- The sheet of a low guard between a welding fixture and a robot's track; it stops people from walking onto the track, and most of the spatter.
- The guard stands inside the hall's screened bay, whose gate switches and light curtain stop the robot. Its top is 1,195 mm above the floor and can be reached over, so it is no safeguard against the robot by itself.
- Each section is 2,300 mm long and 1,000 mm high; seven stand end to end.
- Datum: the middle of the sheet.
- On the fixture side, along its top and bottom edges, run 30 mm square tubes, covering 470 to 500 mm above and below the middle.
- At every joint two flat steel straps, 200 × 40 mm, bridge to the next section on the track side, with M12 bolts, one each side of the joint. The bolt heads lie on the fixture side and must clear the tubes.
- Upright legs support it on the track side.
- Two people carry a section's sheet by hand.
- 280 a year.

Two people must carry it, and it should stay mostly closed to spatter. A 2 mm S235 sheet of 2,300 × 1,000 mm weighs about 35 kg, and the tubes and legs on its two sides supply the stiffness.

A grid of 14 mm holes at 90 mm pitch, 25 by 10, opens only 1.7% of the area. The same size clears an M12 bolt, so the outermost holes serve as the joint holes and the laser cuts one pattern throughout. They lie 70 mm from each end, which puts a strap's two bolts 140 mm apart. The outer rows are 405 mm from the middle. A bolt head there reaches about 415 mm, some 55 mm clear of the edge tubes.

The panel stays flat; there is nothing to bend. It is welded to the tubes and legs.

The model, in build123d:

```python
"""Guard panel, drawn lying flat: from the middle of its track-side face, x runs along the guard, y up it and z toward the fixture."""

from build123d import *

GUARD_PANEL = (2300, 1000)
GUARD_T = 2
GUARD_HOLE = 14
GUARD_PITCH = 90


def row(pitch, count):
    return [(k - (count - 1) / 2) * pitch for k in range(count)]


GUARD_COLUMNS, GUARD_ROWS = row(GUARD_PITCH, GUARD_PANEL[0] // GUARD_PITCH), row(GUARD_PITCH, GUARD_PANEL[1] // GUARD_PITCH - 1)

holes = [Wire.make_circle(GUARD_HOLE / 2, Plane((x, y, 0))) for x in GUARD_COLUMNS for y in GUARD_ROWS]
with BuildPart() as panel:
    extrude(Face(Wire.make_rect(*GUARD_PANEL), holes), amount=GUARD_T, dir=(0, 0, 1))

result = panel.part
```
